The bridge is the moving cross-piece of a two-axis gantry: it hangs under the X guides and carries the Y guides. Ten a year. Origin at its centre, x along the gantry, y across.

Above it:
- four guide blocks at (±65, ±92.5), each with M3 threads 4 mm deep on a 25 mm square
- the X nut's bracket: M5 threads at (0, ±22), 4 mm dowels at (0, ±10)
- a cable bracket, held by M4 screws at (42, 185) and (82, 185)

Below it:
- two rails 12 mm wide and 400 long at x = ±65, with M3 screws at y = ±12.5, ±137.5 and ±187.5
- two bearing blocks 72 mm wide, with M5 threads at (±22, ±186); their height must agree with the rails'
- two 14 mm posts with M5 threads at (−92, ±190)

The Y carriage and its load weigh 15.4 kg, and their centre travels to y = ±150.

Everything on this piece depends on the two Y rails and the Y screw lying parallel and at matching heights. So I mill it from 10 mm precision plate of 6061, underside up, and cut the seats of rails and bearing blocks in one set-up, all 1 mm deep. Their heights then don't depend on the plate's thickness.

It is 400 mm long, like the rails, and 200 mm wide, which just covers the posts. The rails run between the guide blocks' screws. Those are counterbored 3 mm from below, so an M3 × 10 reaches 3 mm into the blocks. The nut bracket's dowels slip into 4.02 mm holes.

Two windows of 64 × 110 mm take off about 380 g. At worst the load hangs 57.5 mm outside the blocks: 151 N × 57.5 / (136 × 9² / 6) gives about 5 MPa beside a window, which is little for this alloy.

The model, in CadQuery:

```python
"""Bridge."""

import cadquery as cq

SIDES = (-1, 1)
CLEAR = {3: 3.4, 4: 4.5, 5: 5.5, 6: 6.6}
DOWEL_SLIP = 4.02
UPRIGHT_DY = 92.5
Y_TRAVEL = 150
SEAT_DEPTH = 1
SEAT_PLAY = 0.1
X_RAIL = dict(w=15, h=10, pitch=40, length=900, block_w=32, block_l=58.8, top=16, holes=25, tapped=4)
Y_RAIL = dict(w=12, h=8, pitch=25, length=400, block_w=27, block_l=45.4, top=13, holes=20, tapped=3.5)
Y_RAIL_SCREWS = (-187.5, -137.5, -12.5, 12.5, 137.5, 187.5)
X_BLOCK_DX = 65
Y_RAIL_DX = 65
PLATE_T, BLOCK_CBORE = 10, (6.5, 3)
BRIDGE_W, BRIDGE_L, BRIDGE_WINDOW, BRIDGE_WINDOW_Y = 200, 400, (64, 110), 100
BRACKET_T = 20
BRACKET_SCREW = 22
BRACKET_DOWEL = 10
BLOCK_T = 18
Y_BLOCK_W = 72
Y_BLOCK_SEAT = 30
BUFFER_L = 15
OVERRUN = 2
Y_HALF = Y_TRAVEL + BRACKET_T / 2 + OVERRUN + BUFFER_L
MAST_X = 62
MAST_Y = 167
MAST_SCREW_DX = 20
MAST_SCREW_IN = 18
TROUGH_POST_AT = (-92, 190)


def square_of(side, other=None):
    return [(i * side / 2, j * (other or side) / 2) for i in SIDES for j in SIDES]


X_BLOCKS = square_of(2 * X_BLOCK_DX, 2 * UPRIGHT_DY)
X_BLOCK_SCREWS = [(x + i, y + j) for x, y in X_BLOCKS for i, j in square_of(X_RAIL["holes"])]
Y_BEARING_SCREWS = square_of(2 * BRACKET_SCREW, 2 * Y_HALF + BLOCK_T)
MAST_SCREWS = [(MAST_X + s * MAST_SCREW_DX, MAST_Y + MAST_SCREW_IN) for s in SIDES]
TROUGH_POSTS = [(TROUGH_POST_AT[0], s * TROUGH_POST_AT[1]) for s in SIDES]


def bearing_block_seat(side):
    """Cut with the rails' seats, so that the Y screw's height doesn't hang on the plate's thickness."""
    return (
        cq.Workplane("XY")
        .center(0, side * BRIDGE_L / 2)
        .rect(Y_BLOCK_W + SEAT_PLAY, 2 * Y_BLOCK_SEAT)
        .extrude(SEAT_DEPTH)
        .edges("|Z")
        .fillet(5.5)
    )


windows = (
    cq.Workplane("XY")
    .pushPoints([(0, s * BRIDGE_WINDOW_Y) for s in SIDES])
    .rect(*BRIDGE_WINDOW)
    .extrude(PLATE_T)
    .edges("|Z")
    .fillet(8)
)
rail_seats = (
    cq.Workplane("XY")
    .pushPoints([(s * Y_RAIL_DX, 0) for s in SIDES])
    .box(Y_RAIL["w"] + SEAT_PLAY, BRIDGE_L, 2 * SEAT_DEPTH)
)
bridge = (
    cq.Workplane("XY")
    .rect(BRIDGE_W, BRIDGE_L)
    .extrude(PLATE_T)
    .edges("|Z")
    .fillet(6)
    .cut(windows)
    .cut(rail_seats)
)
for side in SIDES:
    bridge = bridge.cut(bearing_block_seat(side))

underside = cq.Workplane(cq.Plane(origin=(0, 0, 0), xDir=(1, 0, 0), normal=(0, 0, -1)))
bridge = (
    bridge.copyWorkplane(underside)
    .pushPoints(X_BLOCK_SCREWS)
    .cboreHole(CLEAR[3], *BLOCK_CBORE)
)
bridge = (
    bridge.copyWorkplane(cq.Workplane("XY", origin=(0, 0, PLATE_T)))
    .pushPoints([(s * Y_RAIL_DX, y) for s in SIDES for y in Y_RAIL_SCREWS])
    .hole(3)
    .pushPoints([*Y_BEARING_SCREWS, *TROUGH_POSTS, *[(0, s * BRACKET_SCREW) for s in SIDES]])
    .hole(CLEAR[5])
    .pushPoints([(0, s * BRACKET_DOWEL) for s in SIDES])
    .hole(DOWEL_SLIP)
    .pushPoints(MAST_SCREWS)
    .hole(4)
)

result = bridge
```
